- Driven jaw of a two-jaw gripper; it also turns the other jaw. Datum: its pivot, with x along it, y towards the other jaw, z to the tip.
- Runs in two body slots, |x| 18.55 to 23.3, over wells of radius 10.1.
- Drive at −x: a steel hexagon 8 mm across flats with a 7.8 mm round nose, shoulder at x −19.5. It is pressed in through a 10.2 mm hole in the slot's outer wall, while its nose slides 3.2 mm onto the servo's spline. No lost motion.
- Bearing at +x: a bush 4.5 mm across, 3 long, flange 7.5 × 0.75, running face at x 23.1.
- Other jaw: pivot at y 18, toothed on both sides, module 1, 18 teeth a circle, 20° stub; equal and opposite, 0 to 45°.
- Body stops at y 3.5, tops at z −7.7, to be met at 48°.
- Rubber pad: lip at y 9, z 54; needs a replaceable hold.
- A domed roof between the arms rises to z 15.7 at y 9, and falls to z 8.1 at the body's rim, 26.3 mm in radius about the same centre. The opening jaw passes over that rim.
- Torque 0.6 N m working, 1.8 at stall. 3,000 a year.

Teeth, drive socket and finger in one piece leave nothing to work loose, and PA6-GF30 has the strength for it. It is moulded with a slide on each side for the pivot seats.

The jaw is a fork that arches over the roof. Above it a blade 3 mm deep leans 21° inward to bring the pad to the centre. In a grip half the torque crosses the mesh: 0.3 / 0.009 = 33 N. On one arm's teeth, 4 mm wide, that is 33 / (4 × 1 × 0.3) = 28 MPa. A stall against the other jaw alone gives about 83 MPa with both arms sharing, to be tested. Four teeth cover the travel.

The socket is 7.96 mm across flats, with twelve crush ribs that take up scatter. A collar 0.2 mm high round it bears on the slot, as the bush's flange does opposite. A lug on each sector lies flat on the stop at 48°, with a 0.8 mm root fillet. The pad's window has a 0.8 mm ledge all round to hold a rubber head.

The part in build123d (millimetres):

```python
"""Drive jaw."""

import functools
import math
from build123d import *

DRAFT = 0.6  # degrees, on moulded walls
SLOPE = math.tan(math.radians(DRAFT))
UP = (Align.CENTER, Align.CENTER, Align.MIN)
DOWN = (Align.CENTER, Align.CENTER, Align.MAX)
MODULE, TEETH, PRESSURE_ANGLE = 1.0, 18, 20
PIVOT_Y = MODULE * TEETH / 2
TIP_R, ROOT_R, BACKLASH = PIVOT_Y + 0.8 * MODULE, PIVOT_Y - MODULE, 0.15  # stub teeth, contact ratio 1.27
DRIVE_TEETH = (-2, -1, 0, 1, 8, 9, 10, 11)  # in pitches from the line of centres; the gap below takes the stop rib
SHOULDER_TOOTH, STOP_TOOTH = 8, 11  # one is solid with the arm's shoulder; the other runs on as the stop lug
STOP_ANGLE = 48
STOP_Y = 3.5
STOP_DROP = 7.7
STOP_FILLET = 0.8  # at the lug's root
WELL_R = TIP_R + 0.3
BUSH_D = 4.5
BUSH_FLANGE_D = 7.5
BUSH_FLANGE_T = 0.75
BUSH_PROUD = 0.2
HUB_AF = 8.0
HUB_NOSE_D = 7.8
HUB_NOSE_L = 6.3
HUB_TIGHT, HUB_RIB_TIGHT = 0.04, 0.2  # across flats: the hexagon is pressed into the jaw, and crush ribs take up the moulding's scatter
HUB_RIB_D, HUB_RIB_L, HUB_RIB_PITCH = 0.6, 2.2, 3.4  # two ribs on each flat, near the corners that carry the torque
THRUST_D = 13.0
SERVO_UP = 6.0
SERVO_COLLAR_H = 3.0
SERVO_X = -4.0
SPLINE_H = 3.4
SPLINE_TOP = SERVO_UP + SERVO_COLLAR_H + SPLINE_H
HUB_SPLINE_L = SPLINE_H - 0.2
HUB_X = SERVO_X - SPLINE_TOP + HUB_SPLINE_L  # the nose's face
HUB_SEAT_X = HUB_NOSE_L - HUB_X  # the hexagon stops here, on the floor of its socket in the jaw
FORK_HALF, ARM_OUT, GEAR_IN, JAW_HUB_R = 18.75, 22.9, 20.3, 6.2
SHOULDER_Z, ELBOW_Z, WEB_TOP_X, WEB_TOP_Z = 3.95, 11.5, 17.6, 33.6
ARM_FRONT = ((-8.85, SHOULDER_Z), (-7.8, ELBOW_Z), (-9.5, 18.7), (-3.5, WEB_TOP_Z))  # y, z
ARM_BACK = ((-1.5, WEB_TOP_Z), (-3.2, 19.0), (4.3, 6.6))  # an arc through three points
ARM_KNEE_Z, WEB_T = 15.0, 2.1
BRIDGE_Z, BAND_Z, BLADE_Z, TIP_Z = 11.7, 17.5, 20.3, 57.1
BRIDGE_Y, BLADE_Y, TIP_Y, BLADE_T, BAND_T, BRIDGE_T = -13.2, -9.9, 4.5, 3.0, 4.3, 5.6
BLADE_HALF, BLADE_TAPER, CORNER_X, CORNER_H = 19.3, 9, 5.0, 5.0
BEVEL_W, BEVEL_TIP_W, BEVEL_DEPTH = 1.15, 0.5, 0.9
ARCH_Z, ARCH_HALF, STEP_X, GUSSET_X, GUSSET_H = 15.6, 15.8, 17.5, 18.7, 1.0
ARCH_RAKE = 28  # the arch's underside rises inward to pass the housing's rim
PANEL_OUTLINE = ((10.65, BLADE_Z), (7.4, 39.5), (5.1, 41.4))  # x, z of the long recess's floor
PANEL_RISE, PANEL_DEPTH, PANEL_T = 3.5, 1.5, 2.4  # its end wall: height, and depth
OVAL_Z, OVAL_L, OVAL_H, OVAL_BEVEL, OVAL_DEPTH = 51.0, 18.9, 8.2, 0.75, 0.7
OVAL_LEDGE = 0.8
OVAL_LEDGE_DEPTH = 1.9
BLADE_LEAN = math.atan2(TIP_Y - BLADE_Y, TIP_Z - BLADE_Z)


def polar(radius, angle):
    return radius * math.cos(math.radians(angle)), radius * math.sin(math.radians(angle))


def side_plane(side, x):
    """The plane across X at side * x, with y and z as its axes."""
    return Plane.YZ.offset(side * x)


def blade_y(z):
    return BLADE_Y + (z - BLADE_Z) * math.tan(BLADE_LEAN)


def blade_half(z):
    return BLADE_HALF - (z - BLADE_Z) * math.tan(math.radians(BLADE_TAPER))


def blade_plane(depth, z=BLADE_Z, lean=BLADE_LEAN):
    """A plane that leans like the blade, depth behind its outer face, with its origin at height z."""
    return Plane((0, blade_y(z) + depth, z), x_dir=(1, 0, 0), z_dir=(0, -math.cos(lean), math.sin(lean)))


def blade_outline(depth, inset, tip_inset):
    top, side = TIP_Z - tip_inset, TIP_Z - CORNER_H
    at = lambda x, z: (x, (z - BLADE_Z) / math.cos(BLADE_LEAN))
    with BuildSketch(blade_plane(depth)) as outline:
        with BuildLine():
            Line(at(inset - BLADE_HALF, BLADE_Z), at(BLADE_HALF - inset, BLADE_Z))
            Line(at(-CORNER_X, top), at(CORNER_X, top))
            for s in (1, -1):
                Line(at(s * (BLADE_HALF - inset), BLADE_Z), at(s * (blade_half(side) - inset), side))
                Bezier(at(s * (blade_half(side) - inset), side), at(s * (blade_half(top) - inset), top), at(s * CORNER_X, top), weights=[1, 0.74, 1])
        make_face()
    return outline.sketch


def bridge_section(z, front, thickness):
    half = blade_half(z)
    right = [(half - BEVEL_W, front), (half, front + BEVEL_DEPTH), (half, front + thickness)]
    with BuildSketch(Plane.XY.offset(z)) as section:
        Polygon(*right, *[(-x, y) for x, y in right[::-1]], align=None)
    return section.sketch


def oval(depth, inset):
    with BuildSketch(blade_plane(depth, OVAL_Z)) as window:
        SlotOverall(OVAL_L - 2 * inset, (OVAL_H - 2 * inset) / math.cos(BLADE_LEAN))
    return window.sketch


def oval_plug(ledge_depth):
    """What lies in the window: a head, whose face is the oval's floor, and a neck behind the ledge."""
    with BuildPart() as plug:
        loft([oval(OVAL_DEPTH, OVAL_BEVEL), oval(ledge_depth, OVAL_BEVEL + 0.03)], ruled=True)
        loft([oval(ledge_depth, OVAL_BEVEL + OVAL_LEDGE), oval(BLADE_T, OVAL_BEVEL + OVAL_LEDGE + 0.03)], ruled=True)
    return plug.part


def panel(depth, wider):
    """The long recess's floor, which sinks from nothing at the blade's root."""
    top_z = PANEL_OUTLINE[-1][1]
    lean = math.atan2(blade_y(top_z + PANEL_RISE) + PANEL_DEPTH - BLADE_Y, top_z - BLADE_Z)
    right = [(x + wider, (z - BLADE_Z) / math.cos(lean)) for x, z in PANEL_OUTLINE]
    with BuildSketch(blade_plane(depth, lean=lean)) as floor:
        Polygon(*right, *[(-x, v) for x, v in right[::-1]], align=None)
        fillet(floor.vertices().group_by(Axis.Y)[1], 3)
    return floor.sketch


@functools.cache
def arch():
    """The room under the bridge."""
    with BuildPart() as room:
        with BuildSketch(Plane.XZ.offset(-BRIDGE_Y)):
            with BuildLine():
                right = [(ARCH_HALF, BRIDGE_Z), (STEP_X, BRIDGE_Z), (GUSSET_X, BRIDGE_Z - GUSSET_H), (GUSSET_X, BRIDGE_Z - BRIDGE_T)]
                Polyline(*right, *[(-x, z) for x, z in right[::-1]])
                ThreePointArc((-ARCH_HALF, BRIDGE_Z), (0, ARCH_Z), (ARCH_HALF, BRIDGE_Z))
            make_face()
        extrude(amount=BRIDGE_T + 1.5, dir=(0, *polar(1, ARCH_RAKE)))
    return room.part


@functools.cache
def blade():
    wall = Vector(0, -PANEL_DEPTH, PANEL_RISE)
    with BuildPart() as bulge:  # keeps the wall even behind the long recess
        extrude(panel(PANEL_T, 2), amount=wall.length, dir=wall)
        split(bisect_by=blade_plane(BLADE_T - 0.3), keep=Keep.BOTTOM)
    with BuildPart() as part:
        loft([blade_outline(0, BEVEL_W, BEVEL_TIP_W), blade_outline(BEVEL_DEPTH, 0, 0), blade_outline(BLADE_T, 0, 0)], ruled=True)
        loft([bridge_section(BRIDGE_Z, BRIDGE_Y, BRIDGE_T), bridge_section(BAND_Z, BRIDGE_Y, BAND_T), bridge_section(BLADE_Z, BLADE_Y, BLADE_T)], ruled=True)
        with BuildSketch(Plane.XZ.offset(-BRIDGE_Y)):  # gussets at the ends of the arch
            Polygon((STEP_X, BRIDGE_Z), (GUSSET_X, BRIDGE_Z - GUSSET_H), (GUSSET_X, BRIDGE_Z), align=None)
            mirror(about=Plane.YZ)
        extrude(amount=BLADE_T, dir=(0, 1, 0))
        add(arch(), mode=Mode.SUBTRACT)
        add(bulge.part)
        extrude(panel(0, 0), amount=wall.length + 1, dir=wall, mode=Mode.SUBTRACT)
        loft([oval(0, 0), oval(OVAL_DEPTH, OVAL_BEVEL)], ruled=True, mode=Mode.SUBTRACT)
        add(oval_plug(OVAL_LEDGE_DEPTH), mode=Mode.SUBTRACT)
    return part.part


def stop_lug():
    """The root circle with its lug, as it stands at the stop."""
    with BuildSketch() as lug:
        Polygon((0, 0), polar(WELL_R, STOP_TOOTH * 360 / TEETH + STOP_ANGLE), (STOP_Y, -WELL_R), (STOP_Y, 0), align=None)
        Circle(TIP_R, mode=Mode.INTERSECT)
        Circle(ROOT_R)
        fillet([v for v in lug.vertices() if abs(v.X - STOP_Y) < 1e-3 and v.Y > -STOP_DROP], STOP_FILLET)
    return lug.sketch


def sector(teeth, driven):
    """Involute teeth at the given pitches, on the fork's inner plane."""
    base_r = PIVOT_Y * math.cos(math.radians(PRESSURE_ANGLE))
    roll = lambda r: math.degrees(math.tan(a := math.acos(base_r / r)) - a)
    half = lambda r: 90 / TEETH - math.degrees(BACKLASH / 4 / PIVOT_Y) + roll(PIVOT_Y) - roll(r)
    with BuildSketch() as tooth:
        with BuildLine():
            ThreePointArc(polar(TIP_R, -half(TIP_R)), (TIP_R, 0), polar(TIP_R, half(TIP_R)))
            Polyline(polar(base_r, half(base_r)), polar(ROOT_R - 1, half(base_r)), polar(ROOT_R - 1, -half(base_r)), polar(base_r, -half(base_r)))
            for s in (1, -1):
                ThreePointArc(*[polar(r, s * half(r)) for r in (base_r, PIVOT_Y, TIP_R)])
        make_face()
    with BuildSketch(side_plane(1, FORK_HALF)) as gear:
        Circle(ROOT_R)
        with Locations(*[Rotation(0, 0, k * 360 / TEETH) for k in teeth]):
            add(tooth.sketch)
        if driven:
            top = SHOULDER_TOOTH * 360 / TEETH  # a web joins this tooth to the shoulder
            Polygon((0, SHOULDER_Z), ARM_FRONT[0], polar(TIP_R, top - half(TIP_R)), (0, 0), align=None)
        fillet([v for v in gear.vertices() if abs(math.hypot(v.X, v.Y) - ROOT_R) < 1e-3], 0.3)
        if driven:
            add(stop_lug(), rotation=-STOP_ANGLE)
    return gear.sketch


@functools.cache
def gear_draft():
    """The room inboard of a sector. The teeth in mesh take the arm's whole width"""
    reach, inner = WELL_R + 1, FORK_HALF - BRIDGE_Y * SLOPE
    with BuildPart() as room:
        with BuildSketch():
            Polygon((0, -reach), (GEAR_IN + reach * SLOPE, -reach), (GEAR_IN, 0), (inner, 0), (inner + reach * SLOPE, reach), (0, reach), align=None)
        extrude(amount=reach, both=True)
    return room.part


@functools.cache
def arm(teeth, driven):
    """The fork's right arm, with its web, smooth hub and sector."""
    skew = Vector(SLOPE, 1, 0)
    with BuildPart() as gear:
        extrude(sector(teeth, driven), amount=ARM_OUT - FORK_HALF, dir=(1, 0, 0))
        add(gear_draft(), mode=Mode.SUBTRACT)
    with BuildPart() as part:
        with BuildSketch(side_plane(1, ARM_OUT)):
            with BuildLine():
                Polyline(ARM_BACK[-1], (5.0, SHOULDER_Z - 0.55), (-5.0, SHOULDER_Z - 0.55), *ARM_FRONT, ARM_BACK[0])
                ThreePointArc(*ARM_BACK)
            make_face()
            Circle(JAW_HUB_R)
        extrude(amount=ARM_OUT - WEB_TOP_X + WEB_T + 1, dir=(-1, 0, 0))
        with BuildSketch(Plane.XZ):  # the web leans in with the blade
            Polygon((ARM_OUT, ELBOW_Z), (ARM_OUT, WEB_TOP_Z), (WEB_TOP_X, WEB_TOP_Z), align=None)
        extrude(amount=-BRIDGE_Y, both=True, mode=Mode.SUBTRACT)
        with BuildSketch(Plane.XZ.offset(-BRIDGE_Y)):
            Polygon((0, -WELL_R), (FORK_HALF, -WELL_R), (FORK_HALF, ARM_KNEE_Z), (WEB_TOP_X - WEB_T, WEB_TOP_Z), (0, WEB_TOP_Z), align=None)
        extrude(amount=-2 * BRIDGE_Y, dir=skew, mode=Mode.SUBTRACT)
        add(gear.part)
    return part.part


def bush_seat(side):
    with BuildPart() as seat:
        with Locations(Plane((side * (ARM_OUT + BUSH_PROUD), 0, 0), x_dir=(0, 1, 0), z_dir=(-side, 0, 0))):
            Cylinder(BUSH_FLANGE_D / 2 + 0.1, BUSH_FLANGE_T, align=UP)
            Cone(BUSH_D / 2 + BUSH_FLANGE_T + 0.3, BUSH_D / 2 - 0.1, BUSH_FLANGE_T + 0.4, align=UP)  # lead-in
            Cylinder(BUSH_D / 2 - 0.02, ARM_OUT + BUSH_PROUD - GUSSET_X, align=UP)
    return seat.part


def hub_socket(side):
    """A ribbed hexagon with a floor for the hub's shoulder. The spline has entered before the ribs bite."""
    mouth, flat = ARM_OUT + BUSH_PROUD, (HUB_AF - HUB_TIGHT) / 2
    floor = Plane((side * HUB_SEAT_X, 0, 0), x_dir=(0, 1, 0), z_dir=(side, 0, 0))
    with BuildPart() as socket:
        for x, lead in ((mouth, 0.35), (mouth - 0.4, 0), (HUB_SEAT_X, 0)):
            with BuildSketch(side_plane(side, x)):
                RegularPolygon(flat + lead, 6, major_radius=False)
        loft(ruled=True)
        with Locations(floor):
            Cylinder((HUB_NOSE_D - HUB_TIGHT) / 2, HUB_SEAT_X - GUSSET_X, align=DOWN)
            with PolarLocations((HUB_AF - HUB_RIB_TIGHT + HUB_RIB_D) / 2, 6, 30):
                with GridLocations(0, HUB_RIB_PITCH, 1, 2):
                    Cylinder(HUB_RIB_D / 2, HUB_RIB_L, align=UP, mode=Mode.SUBTRACT)
    return socket.part


@functools.cache
def jaw_bore(side, driven):
    return hub_socket(side) if driven else bush_seat(side)


teeth = DRIVE_TEETH
driven = True

with BuildPart() as part:
    add(blade())
    add(arm(teeth, driven))
    mirror(arm(teeth, driven), Plane.YZ)
    if driven:  # a moulded collar takes the thrust on the hub's side
        with Locations(Plane((-ARM_OUT, 0, 0), z_dir=(-1, 0, 0))):
            Cylinder(THRUST_D / 2, BUSH_PROUD, align=UP)
    add([jaw_bore(1, False), jaw_bore(-1, driven)], mode=Mode.SUBTRACT)

result = part.part
```
